- Carries the flux and the six coils of a brushless motor, one coil on each tooth. Rated torque is 0.3 N m.
- Sits in a tube of 53 mm bore, against a shoulder at z = 0. A fixed wall stands at z = 38.9; the front insulator and end turns need 5.9 mm before it.
- Rotor: four magnet poles, 22 mm across, up to 3,000 rpm.
- Coils: 75 turns of 0.56 mm wire, laid by a 1.4 mm needle that enters from the bore. The slots get a 0.3 mm epoxy coat first.
- Three M3 tie screws run past it, parallel to the axis, on a 47 mm circle at 15°, 135° and 255°.
- An insulator on each end has three pegs, 1.8 mm across and 2 mm long, on a 45 mm circle at 75°, 195° and 315°.
- Yearly need: 1,500.

Four poles at 3,000 rpm reverse the flux at 100 Hz, and a solid core would heat from eddy currents. So the stack is 64 stamped sheets of 0.5 mm, 32 mm long, which leaves 1 mm between the end turns and the wall.

The 23 mm bore gives a 0.5 mm air gap at the middle of each pole. Teeth are 6.5 mm wide, for an estimated 1.5 T, still to be tested. Half of that flux passes each 2.7 mm neck beside a tie screw: 1.5 x 3.25/2.7 = 1.8 T.

The slot mouths are 2.4 mm. After coating, 1.8 mm remains for the 1.4 mm needle.

The tie-screw notches reach in to 21.8 mm from the axis, while the slots reach out to 22.5 mm. A notch behind a slot would break into it, so notches and peg holes lie behind teeth, on alternate ones.

Corners are rounded to 0.3 mm, since a coat thins on sharp edges. The outside is 52.95 mm, which leaves a film of adhesive in the tube.

The model, in FreeCAD:

```python
"""Stator stack."""

import math

import FreeCAD as App
import Part
from FreeCAD import Vector

BODY_D = 56
STATOR_SEAT = 53
SCREW_HOLE = 3.4
TIE_CIRCLE = 47
ROTOR_D = 22
AIR_GAP = 0.5
GLUE = 0.05
SLOTS, STACK_L, TOOTH_W, SLOT_MOUTH = 6, 32, 6.5, 2.4
SHOE, YOKE, SLOT_R = 12.5, 20.5, 22.5  # from the axis to a tooth's two ends, and to a slot's round bottom
TOOTH_ANGLES = [15 + 360 / SLOTS * i for i in range(SLOTS)]
TIE_ANGLES, POST_ANGLES = TOOTH_ANGLES[::2], TOOTH_ANGLES[1::2]
LINING = 0.3  # thickness of the slots' epoxy coat; here only the radius of the corners, as the steel is drawn bare
POST_CIRCLE = 45
PEG_HOLE = 2

AXIS = Vector(0, 0, 1)
UP = Vector(0, 0, STACK_L)


def around(circle, angles):
    """Places on a circle, each with its x pointing outward."""
    turns = [App.Rotation(AXIS, a) for a in angles]
    return [App.Placement(turn.multVec(Vector(circle / 2, 0, 0)), turn) for turn in turns]


def copies(shape, places):
    return [shape.transformed(place.toMatrix()) for place in places]


def block(length, width):
    return Part.makeBox(length, width, STACK_L, Vector(-length / 2, -width / 2, 0))


def prism(flat, corner_angles):
    """Regular prism, sized from the axis to its flats."""
    radius = flat / math.cos(math.pi / len(corner_angles))
    corners = [place.Base for place in around(2 * radius, corner_angles)]
    return Part.Face(Part.makePolygon(corners + corners[:1])).extrude(UP)


def lamination(d, bore, lining):
    """Yoke, teeth and shoes, with lining added round the slots, and notches for the tie screws."""
    slot_angles = [a + 180 / SLOTS for a in TOOTH_ANGLES]
    room = prism(YOKE - lining, slot_angles).common(Part.makeCylinder(SLOT_R - lining, STACK_L))

    # The cylinders' seams are turned into a tie notch and a slot mouth
    body = Part.makeCylinder(d / 2, STACK_L).rotated(Vector(), AXIS, TIE_ANGLES[0])
    rotor_room = Part.makeCylinder(bore / 2, STACK_L).rotated(Vector(), AXIS, slot_angles[0])

    tooth = block(YOKE - SHOE + 1, TOOTH_W + 2 * lining)
    teeth = copies(tooth, around(SHOE + YOKE, TOOTH_ANGLES))
    sheet = body.cut(room).multiFuse([prism(SHOE + lining, slot_angles)] + teeth)

    mouths = copies(block(YOKE - SHOE, SLOT_MOUTH), around(2 * SHOE, slot_angles))
    sheet = sheet.cut(rotor_room)
    for cutter in mouths + tie_notches(SCREW_HOLE):
        sheet = sheet.cut(cutter)
    return sheet.removeSplitter()


def tie_notches(width):
    """Round-bottomed notches, open to the outside."""
    x, y = (TIE_CIRCLE - BODY_D) / 2, width / 2
    bottom = Part.Arc(Vector(x, y, 0), Vector(x - y, 0, 0), Vector(x, -y, 0)).toShape()
    sides = Part.makePolygon([Vector(x, -y, 0), Vector(0, -y, 0), Vector(0, y, 0), Vector(x, y, 0)])
    notch = Part.Face(Part.Wire([bottom] + sides.Edges)).extrude(UP)
    return copies(notch, around(BODY_D, TIE_ANGLES))


stack = lamination(STATOR_SEAT - GLUE, ROTOR_D + 2 * AIR_GAP, 0)

# All upright edges, except where a notch's sides run smoothly into its round bottom
smooth = math.hypot(TIE_CIRCLE / 2, SCREW_HOLE / 2)
corners = [
    e for e in stack.Edges
    if e.BoundBox.ZLength > STACK_L / 2
    and abs(math.hypot(e.CenterOfMass.x, e.CenterOfMass.y) - smooth) > 0.01
]
stack = stack.makeFillet(LINING, corners)

for place in around(POST_CIRCLE, POST_ANGLES):
    stack = stack.cut(Part.makeCylinder(PEG_HOLE / 2, STACK_L, place.Base))

result = stack
Part.show(result)
```
